Lower housing of a drone's slide-in battery. In mm: x to the tail, z up from the ground.

- Bay: floor z 48.8, walls y ±17.35, roof z 69. The pack enters from the tail and stops on the hull's end at x 52.2; power plug mouth at x −36.5.
- Sockets in the nose: power 15.6 × 8.2 at z 63.5; balance 9.9 × 6.1 below it, on a board 7.6 × 27.
- Two stacked cells, 78 × 30 × 7.8 each, 86 g together; may swell by a tenth. A foam pad in front of them, 15 × 14 × 3, is squeezed to 2.1. Landings at 5 g.
- A 1 mm cover closes it at z 67.6.
- Locking lever under the tail, axis x 58.5: bore 4.75, turn 90°. Its pocket spans 150° at radii 3.2 to 6.5; its spring nose, radius 6.8, must lift 0.5 between the ends. The lever's underside lies at z 42.4; a flanged tapping screw 2.2 × 6.5 holds it from below, over an O-ring 4.5 × 1.5 squeezed to 1.2.
- Pulled out by finger and thumb.
- UL 94 V-0; 30,000 yearly.

Flame rating and knocks lead to PC-ABS V0, moulded with walls from 1.0 mm; the grade must hold V-0 there.

The body is 34 mm wide, 0.35 mm clear of each bay wall. A lead-in of 2 × 5 mm round the nose finds the bay. The wider end cap stops on the hull, before the nose reaches the plug's mouth. Behind it, two flats 24 mm apart with three ribs each give finger and thumb a hold.

Inside, 2.2 mm stays free above the cells, 14 % of their height. A bulkhead keeps them off the board; at 5 g they push with 4.2 N. The front notch is open upward, so board and sockets drop in.

Under the tail stand a 4.5 mm pivot, a 60° stop, which leaves the lever 150 − 60 = 90°, and a cam of radius 7.3 mm for its spring nose. Small ridges on the rim melt when the cover is welded on ultrasonically.

The model, in build123d:

```python
"""Battery case."""

import math
from functools import cache
from itertools import accumulate
from build123d import *

SEAM, ROOF = 69, 90.6
BELLY = 47
HULL_END = 52.2
PLAN = [(-62, 0), (-60.5, 9), (-56, 17.5), (-48, 23), (-36, 26), (-22, 27), (0, 26.3), (20, 25.3), (36, 24.8), (46, 23.7),
        (51.5, 21.5), (56.5, 16.8), (62.5, 10.5), (66.7, 4.5), (68, 0)]
FORE, AFT = PLAN[5], PLAN[10]
CANOPY = [(66, -62.2, 68.1, 27.1, 21.6), (SEAM, -62, 68, 27, 21.5), (72.5, -60.8, 67.9, 26.7, 21.3), (76, -58, 67.7, 26.2, 21),
          (80, -53.5, 67.5, 25, 20.3), (84, -47.8, 67.1, 22.9, 19), (87, -41.5, 66.6, 19.7, 17), (89, -34.5, 65.9, 15.2, 14),
          (90.2, -27, 65, 10, 10.3), (ROOF, -22, 64.2, 6, 7.5)]
HULL = [(72, -62.3, 68.1, 27.7, 21.8), (SEAM, -62, 68, 27, 21.5), (65, -61, 67.9, 25.9, 21.1), (60, -58.7, 67.8, 24.3, 20.7),
        (54.5, -55, 67.6, 22.4, 20.2), (50.5, -51.5, 67.2, 20.8, 19.5), (48.3, -48.8, 66.6, 19, 18.4),
        (47.3, -46.6, 65.8, 17.3, 17.1), (BELLY, -45, 65, 16, 15.9)]
PILOT = 1.7
BOSS = 4.4
DRAFT = 1
PACK_FRONT, PACK_HALF, PACK_BOTTOM, PACK_TOP, PACK_WALL, PACK_LEAD = -36, 17, 48.8, 68.6, 1.0, (2, 5)
GRIP_X, GRIP_END, GRIP_HALF, GRIP_RIBS = 56, 64, 12, [(58, 1.8), (60.2, 1.8), (62.6, 3)]  # a rib is (x, width); the last is a lip
DIRECTOR = (0.5, 0.3)  # energy director of the lid's weld as moulded, width and height
CELL, CELL_X = (78, 30, 7.8), 15  # 2.2 above them is left for swelling
CELL_PAD = (15, 14, 3)
CELL_PAD_ROOM = 2.1
XT60 = (15.6, 8.2)
XT60_Z = 63.5
BALANCE = (7, 9.9, 6.1)  # three-way JST XH, side entry
LOCK_X, LOCK_Z, LOCK_THICK, LOCK_TURN, LOCK_PIVOT, LOCK_HUB = 58.5, 42.4, 2.2, 90, 4.5, 5.5
STOP_ARC = 60
DETENT_R = 6.8
DETENT_LIFT = 0.5
CAM_ARC = 79
LOCK_RING = (4.5, 1.5)  # O-ring
SQUEEZED = 0.8  # of an O-ring's cord


def cone(at, z, d, to, draft=DRAFT):
    """A drafted post or core pin: d across at z, and growing from there to the height 'to' (shrinking, if the draft is negative)."""
    high, plane = abs(to - z), Plane((at[0], at[1], z), z_dir=(0, 0, to - z))
    if not draft:
        return Solid.make_cylinder(d / 2, high, plane)
    return Solid.make_cone(d / 2, d / 2 + high * math.tan(math.radians(draft)), high, plane)


def rib(x, y, z, long, wide, to, draft=DRAFT):
    """A drafted block: long by wide at z, and growing from there to the height 'to'."""
    grow = 2 * abs(to - z) * math.tan(math.radians(draft))
    ends = [Wire.make_rect(long + g, wide + g, Plane((x, y, h))) for h, g in ((z, 0), (to, grow))]
    return Solid.make_loft(ends, ruled=True)


def sector(inner, outer, middle, angle, z, to):
    """A piece of a ring about the z axis, which tapers from z to the height 'to'."""
    rays = [math.radians(middle + angle * k / 2) for k in (-1, 0, 1)]
    with BuildPart() as piece:
        with BuildSketch(Plane.XY.offset(z)):
            Circle(outer)
            Circle(inner, mode=Mode.SUBTRACT)
            Polygon((0, 0), *[(3 * outer * math.cos(a), 3 * outer * math.sin(a)) for a in rays], align=None, mode=Mode.INTERSECT)
        extrude(amount=to - z, taper=DRAFT)
    return piece.part


def level(z, nose, tail, fore, aft, inset=0):
    """The fuselage's outline at one height."""
    nose, tail, fore, aft = nose + 1.15 * inset, tail - 1.15 * inset, fore - inset, aft - inset
    ring = PLAN + [(x, -y) for x, y in PLAN[-2:0:-1]]
    points = []
    for x, y in ring:
        mix = min(max((x - FORE[0]) / (AFT[0] - FORE[0]), 0), 1)
        along = (x - PLAN[0][0]) / (PLAN[-1][0] - PLAN[0][0])
        points.append(Vector(nose + along * (tail - nose), y * ((1 - mix) * fore / FORE[1] + mix * aft / AFT[1]), z))
    run = [0, *accumulate(math.dist(a, b) for a, b in zip(ring, ring[1:] + ring[:1]))]
    return Face(Wire([Edge.make_spline(points, periodic=True, parameters=run)]))


@cache
def fuselage(up, inset=0):
    """The canopy (up = 1) or the hull (up = -1), running a little past the seam."""
    rows = CANOPY if up > 0 else HULL
    squeeze = 1 - inset / abs(rows[-1][0] - SEAM)
    with BuildPart() as body:
        loft([level(SEAM + (z - SEAM) * squeeze, *sizes, inset) for z, *sizes in rows])
    return body.part


def behind(x, half=23):
    """All that lies behind the hull's open end; the end leans by the draft."""
    lean = math.tan(math.radians(DRAFT))
    with BuildPart() as space:
        with BuildSketch(Plane.XZ):
            Polygon((x + lean * (SEAM - BELLY + 8), BELLY - 8), (x + 80, BELLY - 8), (x + 80, SEAM + 8), (x - lean * 8, SEAM + 8), align=None)
        extrude(amount=half, both=True)
    return space.part


CAP_FRONT = HULL_END  # the end cap stops on the hull's end
PACK_RIM = PACK_TOP - PACK_WALL
BULKHEAD = CELL_X - CELL[0] / 2 - CELL_PAD_ROOM  # its rear face, which carries the cells' pad
GUARD, GUARD_Z = (7.6, 27, 1), XT60_Z - XT60[1] / 2 - 1  # protection board
GUARD_X = BULKHEAD - 1.1 - GUARD[0] / 2
WELDS = [(x0, x1, side * (half - 0.55)) for x0, x1, half in ((PACK_FRONT + 6, CAP_FRONT, PACK_HALF), (GRIP_X + 1, GRIP_END - 1.5, GRIP_HALF)) for side in (-1, 1)]


def pack_body(inset, rear):
    """The part of the battery case that enters the bay, with a lead-in round its nose."""
    front, low, lead = PACK_FRONT + inset, PACK_BOTTOM + inset, 1 - 0.16 * inset
    with BuildPart() as body:
        add(rib((front + rear) / 2, 0, PACK_TOP + 1, rear - front, 2 * (PACK_HALF - inset), low, -0.6))
        fillet(edges().group_by(Axis.Z)[0].filter_by(Axis.X), 3.4 - inset)
        nose = faces().sort_by(Axis.X)[0]
        chamfer(nose.edges().sort_by(Axis.Z)[:-1], lead * PACK_LEAD[0], lead * PACK_LEAD[1], reference=nose)
    return body.part


def grip_ribs():
    return [((x, side * (GRIP_HALF - 0.3)), d) for x, d in GRIP_RIBS for side in (-1, 1)]


def pack_cap(inset):
    """The end cap, which carries the hull's lines on to the tail, with a parallel flat on each side for finger and thumb."""
    front, rear = CAP_FRONT + 2.5 - inset, GRIP_END - inset
    with BuildPart() as grip:
        add(rib((front + rear) / 2, 0, PACK_TOP, rear - front, 2 * (GRIP_HALF - inset), BELLY + inset, -0.6))
        fillet(edges().group_by(Axis.Z)[0].filter_by(Axis.X), 2 - inset)
    with BuildPart() as cap:
        add(fuselage(-1, inset))
        add(behind(CAP_FRONT + inset), mode=Mode.INTERSECT)
        add([rib(GRIP_X - inset + 10, side * (GRIP_HALF - inset + 7.5), PACK_TOP, 20, 20, BELLY - 1, 0.6) for side in (-1, 1)], mode=Mode.SUBTRACT)
        add(grip.part)
    return cap.part


def socket_notch():
    """For the power socket, and the balance socket below it."""
    with BuildPart() as notch:
        add(rib(PACK_FRONT, 0, XT60_Z - XT60[1] / 2, 4, XT60[0] + 0.1, PACK_TOP + 2))
        add(rib(PACK_FRONT, 0, GUARD_Z - BALANCE[2] - 0.1, 4, BALANCE[1] + 0.2, PACK_TOP + 2))
    return notch.part


with BuildPart() as bearers:  # of the protection board, and the bulkhead that takes the plug's push and the cells' weight in a crash
    add([rib(GUARD_X, y, GUARD_Z, GUARD[0] + 1.6, 1, PACK_BOTTOM + 0.5, 0.5) for y in (-7, 7)])
    add(rib(BULKHEAD - 0.5, 0, PACK_RIM - 2, 1, CELL_PAD[1] + 1.5, PACK_BOTTOM + 0.5, 0.5))
    add(pack_body(PACK_WALL / 2, CAP_FRONT), mode=Mode.INTERSECT)
with BuildPart() as case:
    add(pack_body(0, CAP_FRONT + 0.9))
    add(pack_cap(0))
    add([cone(at, PACK_TOP, d, BELLY + 2.5, -0.6) for at, d in grip_ribs()])
    split(bisect_by=Plane.XY.offset(PACK_RIM), keep=Keep.BOTTOM)
    add(pack_cap(1.2), mode=Mode.SUBTRACT)
    add(pack_body(PACK_WALL, CAP_FRONT + 2.4), mode=Mode.SUBTRACT)
    add(bearers.part)
    add(socket_notch(), mode=Mode.SUBTRACT)
    with Locations((LOCK_X, 0)):  # pivot, stop and detent cam of the lock
        add(cone((0, 0), BELLY + 2.4, BOSS, BELLY + 0.5))
        add(cone((0, 0), BELLY + 0.5, LOCK_PIVOT, LOCK_Z - SQUEEZED * LOCK_RING[1], -0.5))
        add(sector(LOCK_HUB - 2, LOCK_HUB + 0.7, 0, STOP_ARC, BELLY + 0.5, LOCK_Z + LOCK_THICK + 0.3))
        add(sector(LOCK_HUB + 0.3, DETENT_R + DETENT_LIFT, -LOCK_TURN / 2, CAM_ARC, BELLY + 1.1, LOCK_Z + LOCK_THICK + 0.3))
        add(cone((0, 0), BELLY + 1.4, PILOT - 0.05, LOCK_Z - 2, 0.5), mode=Mode.SUBTRACT)
    for x0, x1, y in WELDS:  # energy directors as moulded; they melt when the lid is welded down on the rim
        with BuildSketch(Plane.YZ.offset(x0)):
            Polygon((y - DIRECTOR[0] / 2, PACK_RIM), (y + DIRECTOR[0] / 2, PACK_RIM), (y, PACK_RIM + DIRECTOR[1]), align=None)
        extrude(amount=x1 - x0)

result = case.part
```
